In a robot joint's safety brake, this piece turns only when the brake catches, and then slips at 2.7 N·m between a lining and a wave spring that presses with 200 N. From the underside of the fixed plate above it, the spring fills 0 to −2 mm and the lining's face lies at −4 mm; both are rings with a 48 mm bore, the lining 62 mm outside in a 62.4 mm recess, and the motor's windings begin at −8 mm. A 30 mm shaft spins in the middle. Four hardened guide pins, 4.02 mm thick so that they press into 4 mm holes, stand on a 40 mm circle at 45, 135, 225 and 315°, and four 3.2 mm springs on the same circle at 22.5, 157.5, 202.5 and 337.5° need a seat at −5 mm. They push up a slider that rides on the pins; at its lowest it stands at 0 mm, and two pin heads under it, on the same circle, reach down to −0.6 mm. A catch at 3,788 rpm is a 0.13 J blow, estimated at 400 MPa in the pins' seats; 600 a year.

The blow decides the material. An estimated 400 MPa in the pin seats would crush 6061, while 7075-T6 should bear it, which a test has to show. Steel would bear it too, but it weighs almost three times as much, and the catch must bring this mass up to speed.

I turn a 2 mm brim, 62 mm across, which fills the gap between spring and lining exactly. A hub of 47 mm passes through their 48 mm bores. It runs from −1 to −6 mm, clear of the windings, and so grips each pin over 5 mm. At the slip torque each of the four pins carries only 2.7 / (0.02 × 4) = 34 N.

The 32 mm bore clears the spinning shaft by 1 mm. The spring pockets are 3.7 mm wide with flat bottoms at −5 mm, which leaves a 1 mm floor.

The model, in FreeCAD:

```python
"""Large brake disc."""

import math
import FreeCAD as App
import Part
from FreeCAD import Vector


def polar(r, angle, *z):
    return (r * math.cos(math.radians(angle)), r * math.sin(math.radians(angle)), *z)


DISC_T = 2
WAVE_H = 2
HUB_Z = (-6, -1)
HUB_W = 3.5
BRAKE_PIN = 4
GUIDE_ANGLES = (45, 135, 225, 315)
SPRING_ANGLES, SPRING_POCKET, SPRING_SEATS = (22.5, 157.5, 202.5, 337.5), 3.7, (-5, 3)
shaft_d = 30
brake_r, pin_r = 31, 20


def drilled(places, d, depth):
    return [Part.makeCylinder(d / 2, depth, Vector(x, y, -depth)) for x, y in places]


def bolt_circle(pcd, angles):
    return [polar(pcd / 2, a) for a in angles]


# Hub and brim
hub_h = HUB_Z[1] - HUB_Z[0]
hub = Part.makeCylinder(pin_r + HUB_W, hub_h, Vector(0, 0, HUB_Z[0]))
brim = Part.makeCylinder(brake_r, DISC_T, Vector(0, 0, -WAVE_H - DISC_T))
bore = Part.makeCylinder(shaft_d / 2 + 1, hub_h + 2, Vector(0, 0, HUB_Z[0] - 1))

part = hub.fuse(brim).removeSplitter().cut(bore)
part = part.cut(drilled(bolt_circle(2 * pin_r, GUIDE_ANGLES), BRAKE_PIN, -HUB_Z[0]))
part = part.cut(drilled(bolt_circle(2 * pin_r, SPRING_ANGLES), SPRING_POCKET, -SPRING_SEATS[0]))

result = part.removeSplitter()
Part.show(result)
```
